A belt pulley outside a robot arm's elbow drives the wave generator inside its gear through this shaft, at up to 1,500 rpm and 0.8 N m, with about 100 N of sideways belt pull. From the outer face of the main bearing, which is 5 mm wide with an 8 mm bore and an inner ring 10.6 mm across, the pulley extends 19 mm outward; its belt runs at 13 mm and its bore is 8 mm with a flat. Inward, the generator's hub, also 8 mm with a flat, lies from 10.5 to 24.5 mm, a loose spacer reaches to 37 mm, and a second bearing of 6 mm bore ends at 42 mm. Both flats lie 3.2 mm from the axis, the pulley's from 7 to 19 mm outward and the hub's from 12 to 19 mm inward; the rest of each bore is round. The yearly need is five.

I turn it from 10 mm bright bar of stainless 303 in a collet, and mill the two flats. The bar's own diameter stays as a collar between main bearing and generator. It locates both, and at 10 mm it keeps within the bearing's inner ring.

Everything is clamped by a screw in each end: M4 pulls the pulley and bearing against the collar, M3 pulls the second bearing, spacer and hub against its other side. For that the shaft must always end short of what it clamps. It stops 0.2 mm inside the pulley and the last bearing, and its step to 6 mm lies 0.3 mm inside the hub.

The belt's 100 N acts 15.5 mm from the main bearing's middle, so the 8 mm section there sees 1,550 N mm / 50 mm³ = 31 MPa, which is low. The 6 mm end sees about as much at its step. The 8 mm lengths are 0.01 mm under size to slide into their bores; the 6 mm end is slightly over, for a light press in its bearing.

The part in CadQuery (millimetres):

```python
"""Elbow shaft."""

import cadquery as cq

UP = 1
DOWN = -1

PITCH = {2.5: 0.45, 3: 0.5, 4: 0.7, 5: 0.8, 6: 1, 8: 1.25, 10: 1.5, 16: 2}
BEARINGS = {"686": (6, 8.2, 13, 5), "688": (8, 10.6, 16, 5), "6801": (12, 14.9, 21, 5), "6805": (25, 28.8, 37, 7), "6004": (20, 27, 42, 12)}  # bore, inner ring, outside, width
LEAD_IN = 0.5
BEARING_FIT = 0.008
GEARS = {25: (85, 37, 62, 77, 4, 44, 5), 20: (70, 30, 51, 62, 4, 36, 4), 17: (62, 26, 44, 55, 3, 30, 4)}
GEAR_PILOT = 1.5
SHAFT_D = 8
SHAFT_FLAT = 3.2
WAVE_HUB = 4
WAVE_HUB_ENDS = {25: 14, 20: 18, 17: 14}
END_FLOAT, SLIP = 0.5, 0.01
SPACER_L = GEARS[20][1] - WAVE_HUB_ENDS[20] + END_FLOAT
PULLEY_HUB = 7
PULLEY_W = 12
PLATE_T = 8


def turned(profile):
    """Revolves (radius, z) points about z."""
    return cq.Workplane("XZ").polyline(profile).close().revolve(360, (0, 0, 0), (0, 1, 0))


def blind(size, mouth, depth, way=DOWN):
    """A blind tapped hole on the axis, from z = mouth: size is the metric thread."""
    r = size / 2
    core, bottom = r - PITCH[size] / 2, depth + 2 * PITCH[size]
    wall = [(0, 0), (r, 0), (r, depth), (core, depth), (core, bottom), (0, bottom + 0.6 * core)]
    return turned([(x, mouth + way * z) for x, z in wall])


def flat(z0, z1):
    return cq.Workplane("XY", origin=(SHAFT_FLAT, -SHAFT_D, z0)).box(SHAFT_D - SHAFT_FLAT, 2 * SHAFT_D, z1 - z0, centered=False)


def input_shaft(collar, hub, spacer):
    """z = 0 is the outer face of its 688 bearing, which the pulley clamps. From the collar's end at -collar, a screw in the other end clamps the wave generator's hub, a spacer and the 686."""
    top, step, end, c = PULLEY_HUB + PULLEY_W - 0.2, 0.3 - collar - hub, 0.2 - collar - hub - spacer - BEARINGS["686"][3], LEAD_IN
    r, small = (SHAFT_D - SLIP) / 2, (BEARINGS["686"][0] + BEARING_FIT) / 2
    return (
        turned([(0, end), (small - c, end), (small, end + c), (small, step), (r - 0.3, step), (r, step + 0.3), (r, -collar), (5, -collar),
                (5, -5), (r, -5), (r, top - c), (r - c, top), (0, top)])
        .cut(flat(PULLEY_HUB - 1, top))
        .cut(flat(step, -collar - 1))
        .cut(blind(4, top, 9))
        .cut(blind(3, end, 6.5, UP))
    )


result = input_shaft(PLATE_T - GEAR_PILOT + WAVE_HUB, WAVE_HUB_ENDS[20] - WAVE_HUB, SPACER_L)
```
